A palm-size toy robot needs a round ear on each side of its head, 400,000 a year, to cover the spot where the seam between the head's front and rear shells crosses the side. Each ear sits in a round recess 10.5 mm across and 1.5 mm deep at its middle, whose floor falls by 0.2 mm from the edge toward a central hole 3.06 mm across; the hole passes through a 1.1 mm wall into the hollow head. The head curves away, so the recess is only 0.5 mm deep at its lower edge, and at the front the visor's groove, 3.3 mm high, opens its wall down to the floor. It carries only handling loads indoors, but a child must not be able to get a fingernail under it, and it should show no sink marks on its white face.

The ear is white ABS like the head, injection moulded, and glued in. A 3 mm peg centres it in the 3.06 mm hole; its end is chamfered and reaches 1.6 mm below the rim, where the gate mark is out of sight.

The disc is 10.4 mm across, 0.05 mm clear of the recess all round, and 2.2 mm high. Solid, it would be thick enough to sink on the face, so it is cored out round the peg and leaves a 1.1 mm front. A solid peg, 3 mm thick behind that front, would still leave a sink mark in the middle of the face. The peg is therefore a cross of two 0.6 mm ribs, 3 mm across. They are 55% as thick as the front, within the usual limit of 60% for ribs behind a visible ABS face. The gate is at the middle of the peg's end, where it feeds the crossing, the ribs' thickest spot. The remaining ring, from 8 to 10.4 mm across, rests on the floor, and its underside slopes with it so that it beds without a gap.

From 1 mm up, the edge slopes in to an 8 mm face. A fingernail slides off this slope. Below the ear it first meets up to 0.5 mm of upright edge, and in the visor's groove the whole 1 mm; there the ring keeps it out, glued down on the floor without a gap.

CAD program (FreeCAD, mm):

```python
"""Ear. z = 0 is the rim of its seat; it is cored out round its peg, which is a cross of two ribs."""

import FreeCAD as App
import Part
from FreeCAD import Vector

EAR_D = 10.4
EAR_FACE_D = 8
EAR_X = 16
EAR_SEAT_X = 13.8
EAR_PEG = 3
EAR_RIB = 0.6  # thin enough not to sink on the face

top = EAR_X - EAR_SEAT_X
profile = [(0, -1.6), (EAR_PEG / 2 - 0.3, -1.6), (EAR_PEG / 2, -1.3), (EAR_PEG / 2, 1.1),
           (EAR_FACE_D / 2 - 0.5, 1.1), (EAR_FACE_D / 2, -0.07), (EAR_D / 2, 0), (EAR_D / 2 - 0.05, 1),
           (EAR_FACE_D / 2, top), (0, top), (0, -1.6)]
face = Part.Face(Part.makePolygon([Vector(x, 0, z) for x, z in profile]))
ear = face.revolve(Vector(0, 0, 0), Vector(0, 0, 1), 360)
ear.rotate(Vector(0, 0, 0), Vector(0, 0, 1), 45)  # keeps the seam off the ribs

# four corners cut from the peg leave the cross
pitch = EAR_PEG / 2 + EAR_RIB
side = EAR_PEG / 2
corners = [Part.makeBox(side, side, 3, Vector(x - side / 2, y - side / 2, 1.1 - 3))
           for x in (-pitch / 2, pitch / 2) for y in (-pitch / 2, pitch / 2)]
ear = ear.cut(corners).removeSplitter()

result = ear
Part.show(result)
```
